In an oil-filled 400 kVA transformer, each of three core limbs carries a low-voltage foil coil. This part is the former on which that coil is wound, and it insulates the coil from the earthed limb.

Datum: limb axis at the coil's foot, front toward −y.
- Limb: stepped, within a circle of 174; 165 wide, 160 deep, front face 65 wide
- Three wedges, 5 thick and 18 wide, fill the room at the limb's left, right and rear
- Coil: inside radius 90, height 425, foil from z = 10 to 415
- A bare copper bar, 40 x 5, stands inside that radius in front, its back at y = −82; it rises to z = 473 and turns forward
- End ring on the coil: 10 thick, bore 176
- Yoke clamp in front: underside at z = 485
- 231 V to earth; at least 10 along insulation from bare copper to core
- Oil up to 100 °C
- 1,800 a year

A stepped limb has to sit firmly in a round coil, with 231 V kept off it. I wind the tube from pressboard to the coil's radius of 90, with a wall of 2, so its bore of 176 passes the limb's circle of 174.

The front is flat, 82 from the axis outside. The copper bar then lies 82 to 87 out, within the coil's circle. Inside, the flat bears on the limb's front face at 80, and the wedges hold it there. At the rear a round bore would stand 88 − 80 = 8 behind the limb, too far for a wedge of 5. The wall is padded there to a flat at 85.

Above the coil, a tongue 62 wide, 2 thick and 58 high stands between bar and core. It reaches 11 past the bar on each side and 10 above it. Its corners lie at a radius of 87.7, just inside the end ring's 88, and its top stays 2 under the clamp.

The part in build123d (millimetres):

```python
"""Core tube. Its flat bears on the limb, against three wedges, and makes room for the copper bar; it is padded behind the rear wedge. A tongue rises between bar and core."""

from build123d import *

ON_BASE = (Align.CENTER, Align.CENTER, Align.MIN)
SKID_H = 100
FLOOR_T = 5
FLOOR_Z = SKID_H + FLOOR_T
WINDOW_H = 455
PACKETS = [(165, 54), (155, 78), (140, 103), (120, 126), (95, 145), (65, 160)]  # width of the strips, depth of the stack
YOKE_H, CORE_DEPTH = PACKETS[0][0], PACKETS[-1][1]
CORE_FOOT_T = 15
FOOT_PAD_T = 2
CORE_Z = FLOOR_Z + CORE_FOOT_T + FOOT_PAD_T  # the core's feet stand on the tank's floor
CORE_MID = CORE_Z + YOKE_H + WINDOW_H / 2
CORE_TOP = CORE_Z + 2 * YOKE_H + WINDOW_H
CLAMP_H = 120
TUBE_T = 2
WEDGE_T = 5
LV_IN = 90
COIL_H = 425
LV_FLAT = CORE_DEPTH / 2 + TUBE_T
RING_T = 10
COIL_TOP = CORE_MID + COIL_H / 2
BLOCK_H = CORE_TOP - CLAMP_H - COIL_TOP - RING_T
TONGUE_W, TONGUE_H = 62, RING_T + BLOCK_H - 2


def flatted(radius, flat):
    """A circle with a flat toward the front."""
    with BuildSketch() as sketch:
        Circle(radius)
        split(bisect_by=Plane.XZ.offset(flat), keep=Keep.BOTTOM)
    return sketch.sketch


with BuildPart() as piece:
    extrude(flatted(LV_IN, LV_FLAT), COIL_H)
    with BuildSketch():
        Circle(LV_IN - TUBE_T)
        with Locations((0, WEDGE_T / 2)):
            Rectangle(2 * LV_IN, CORE_DEPTH + WEDGE_T, mode=Mode.INTERSECT)
    extrude(amount=COIL_H, mode=Mode.SUBTRACT)
    with Locations((0, TUBE_T / 2 - LV_FLAT, COIL_H)):
        Box(TONGUE_W, TUBE_T, TONGUE_H, align=ON_BASE)

result = piece.part
```
